- Keeps fingers and dirt out of a turntable's gear on a lifting frame. Datum: turntable axis, at the top of the frame's plate; x forward.
- Ring gear: 455 over its teeth, 5 to 23 mm up. Inside it a 435 mm race rises to the turning top plate, whose underside is 30.2 up.
- Pinion axis at x −250; its screw reaches 27.7 up.
- The frame rises 60 mm through a fixed collar. The opening's corners are (275, ±150), (118, ±236), (−149, ±236) and (−306, ±79). The collar's rim is 4.9 up with the lift down, 55.1 below datum with it raised. On a level floor, no gap above the rim may exceed 10 mm.
- The collar's rear half shifts about 5 mm fore and aft as the chassis flexes, and up to 6 mm against the raised frame.
- With the lift down, a 124 mm gear turns below the left front corner: axis at x 225, 102 below datum.
- 600 a year.

Only 7 mm lies between the gear's top and the turning plate, so the cover has to be thin sheet. I use 1.52 mm 5052-H32, laser cut and folded. This alloy takes the bends without cracking, and 600 a year would not repay a deep-drawing tool.

The top sits 25 mm up on six standoffs, about 2 mm over the teeth and 3.7 mm under the plate. A 439 mm hole clears the race by 2 mm yet still covers the teeth, and a 28 mm hole clears the pinion's screw.

Eight flaps form a skirt that follows the collar. It is 83.6 deep overall, so with the lift up its edge is still 2 mm inside the rim. The gap to the collar is 3 to 4 mm at the front and sides, growing to 8 at the tail, where the collar shifts.

Both lower front corners are notched 11 mm high; the left notch clears the gear below. With the lift up, each notch leaves 9 mm open above the rim. The corners have bend reliefs.

CAD program (build123d, mm):

```python
"""Ring hood. z = 0 is the underside of its top, 25 above the datum.

The heights named below are from the floor; RIM_Z is the foot of the shell that carries the collar.
"""

import math
from build123d import *

RIM_Z = 21
DRAFT = 2
WALL = 3.5
DECK_Z0 = 150
COLLAR_Z, COLLAR_LIP, COLLAR_FRONT = 252, 8, 287  # the lowered plate leaves a finger 25 over the collar
DECK = [(444.5, 65), (120, 243), (-152, 243), (-318, 77)]  # half the outline of collar and nose
DISH_T = 1.9
DISH_LEDGE_Z = 269
STROKE = 60
STANDOFF_L = 20
DECK_TOP = DISH_LEDGE_Z - DISH_T - STANDOFF_L
TURN_MODULE = 2.5
TURN_TEETH = 180
TURN_PINION = 20
TURN_X = -TURN_MODULE * (TURN_TEETH + TURN_PINION) / 2
HOOD_T, HOOD_POST_L, HOOD_POSTS, HOOD_HOLES = 1.52, 25, [(155, 180), (-163, 180), (-245, 45)], (439, 28)  # the hood covers ring gear and pinion; its holes clear the race and the pinion's screw
HOOD_GAPS, HOOD_OVERLAP = (4, 3, 4, 6, 8), 2  # its skirt slides in the collar with these gaps, from front to tail, and is still inside it with the lift up
HOOD_NOTCH = (28, 11)  # length and height, each way from the skirt's front corners; the crank gear lies under the left one
UP = (Align.CENTER, Align.CENTER, Align.MIN)


def lean(z):
    """How far the shell's wall has come in at this height."""
    return (z - RIM_Z) * math.tan(math.radians(DRAFT))


def both_halves(half):
    return [*half, *((x, -y) for x, y in half[::-1])]


COLLAR_LEAN = lean(RIM_Z + COLLAR_Z - DECK_Z0)
MOUTH_X = (DECK[-1][0] + COLLAR_LEAN + COLLAR_LIP, COLLAR_FRONT - COLLAR_LEAN - COLLAR_LIP)  # between the collar's lips


def folded(outside, t):
    """The section of a strip with square bends; its metal lies left of this line, and its inner radii are one thickness."""
    points = [Vector(p) for p in outside]
    lefts = [Vector(0, 0, t).cross((b - a).normalized()) for a, b in zip(points, points[1:])]
    inside = [p + (a if a is b else a + b) for p, a, b in zip(points, [lefts[0], *lefts], [*lefts, lefts[-1]])]
    with BuildSketch() as section:
        Polygon(*((p.X, p.Y) for p in (*points, *inside[::-1])), align=None)
        for p, q, a, b in zip(points[1:], inside[1:], lefts, lefts[1:]):
            for corner, radius in zip((p, q), (2 * t, t) if a.cross(b).Z > 0 else (t, 2 * t)):
                fillet(section.vertices().sort_by_distance(corner)[0], radius)
    return section.sketch.face()


def flap_places(corners, t):
    """For each side of a counter-clockwise outline: a place at its middle with y outward, and the flap's length, which leaves a relief at both corners."""
    points = [Vector(corner) for corner in corners]
    sides = [b - a for a, b in zip(points, points[1:] + points[:1])]
    found = []
    for start, before, side, after in zip(points, sides[-1:] + sides, sides, sides[1:] + sides[:1]):
        first_cut, last_cut = (2 * t * math.tan(math.radians(side.get_angle(other)) / 2) + t / 2 for other in (before, after))
        along = side.normalized()
        found.append((Plane(start + along * (side.length + first_cut - last_cut) / 2, -along, (0, 0, 1)).location, side.length - first_cut - last_cut))
    return found


def cover_top(corners, t):
    """The flat of a cover, inside its bends."""
    with BuildSketch() as top:
        Polygon(*corners, align=None)
        offset(amount=-2 * t, kind=Kind.INTERSECTION)
    return top.sketch


def cover(corners, deep, t):
    """A sheet with a flap folded down from each side of this outline; z = 0 is its underside."""
    with BuildPart() as sheet:
        extrude(cover_top(corners, t), amount=t)
        for place, length in flap_places(corners, t):
            section = Plane.YZ * folded([(0, t - deep), (0, t), (-3 * t, t)], t)
            extrude(section.moved(place), amount=length / 2, both=True)
    return sheet.part


def hood_outline():
    """It follows the collar's mouth."""
    front, *gaps, tail = HOOD_GAPS
    sides = [(Vector(a), (Vector(b) - a).normalized(), COLLAR_LEAN + WALL + gap) for a, b, gap in zip(DECK, DECK[1:], gaps)]
    lines = [Axis((MOUTH_X[1] - front, 0, 0), (0, 1, 0)), *(Axis(a + Vector(0, 0, inset).cross(way), way) for a, way, inset in sides), Axis((MOUTH_X[0] + tail, 0, 0), (0, 1, 0))]
    return both_halves([tuple(one.intersect(other))[:2] for one, other in zip(lines, lines[1:])])


HOOD, HOOD_Z = hood_outline(), DECK_TOP + HOOD_POST_L
HOOD_DEEP = HOOD_Z + HOOD_T - (COLLAR_Z - STROKE - HOOD_OVERLAP)

with BuildPart() as hood:
    add(cover(HOOD, HOOD_DEEP, HOOD_T))
    with Locations(*((*corner, HOOD_T - HOOD_DEEP) for corner in (HOOD[0], HOOD[-1]))):
        Cylinder(*HOOD_NOTCH, align=UP, mode=Mode.SUBTRACT)
    for spot, d in zip(((0, 0), (TURN_X, 0)), HOOD_HOLES):
        with Locations(spot):
            Hole(d / 2)
    with Locations(*both_halves(HOOD_POSTS)):
        Hole(2.25)

result = hood.part
```
